We need a screw cap that keeps sewage and grit off the charging socket in a crawler's cover. Take the seat in the cover as zero. The seat lies at the bottom of a round well, 31 mm across and 3 mm deep, and nothing may stand above the well's rim.

Below the seat is a recess 23.6 mm across and 1.15 mm deep for a 20 × 1.5 O-ring. Under that, an M20 × 1 thread runs from 1.15 to 6.5 mm down. The charging socket's top lies 5.85 mm below the seat and must not be touched.

The cap comes off for every charge, often in wet gloves, with a common hand tool. It sees 5 m of water from outside. The socket behind it is sealed, so there is no pressure from within. Make 80 a year.

The cap is turned from 6061 bar and anodised black. Its head is 3 mm thick, so it ends level with the well's rim. At 25 mm across it overlaps the 23.6 mm recess by 0.7 mm all round, so it stops metal to metal and the O-ring is always squeezed from 1.5 to 1.15 mm.

The threaded end reaches 5.5 mm below the seat, 0.35 mm short of the socket. The first 2 mm under the head is a plain neck of 18.2 mm, which gives the threading tool its run-out. That leaves 3.5 mm of thread, which is enough because water pressure pushes the cap inward.

A 5 mm hexagon socket, 3.5 mm deep, takes a common key and leaves nothing standing proud to catch. Its drilled bottom still has nearly 4 mm of metal under it, so the cap stays closed.

The model, in CadQuery:

```python
"""Port cap. z = 0 is the face under its head."""

import math
import cadquery as cq

PORT_R = 12.5
PORT_T = 3
PORT_M = 20
PORT_THREAD_END = 8.5
PORT_KEY = (5, 3.5)


def hex_recess(across, depth):
    """A broached socket for a key, with the drilled room below it."""
    r = across / 2
    pilot = (
        cq.Workplane("XZ")
        .polyline([(0, 0), (r, 0), (r, -depth - 0.3), (0, -depth - 0.3 - r * math.tan(math.radians(20)))])
        .close()
        .revolve(360, (0, 0), (0, 1))
    )
    socket = cq.Workplane("XY").polygon(6, across / math.cos(math.radians(30))).extrude(-depth)
    return pilot.union(socket)


end, neck = PORT_T - PORT_THREAD_END, PORT_M / 2 - 0.9
cap = (
    cq.Workplane("XZ")
    .polyline([
        (0, end),
        (PORT_M / 2 - 0.6, end),
        (PORT_M / 2, end + 0.6),
        (PORT_M / 2, -2),
        (neck, -2),
        (neck, 0),
        (PORT_R, 0),
        (PORT_R, PORT_T - 0.3),
        (PORT_R - 0.3, PORT_T),
        (0, PORT_T),
    ])
    .close()
    .revolve(360, (0, 0), (0, 1))
    .cut(hex_recess(*PORT_KEY).translate((0, 0, PORT_T)))
)

result = cap
```
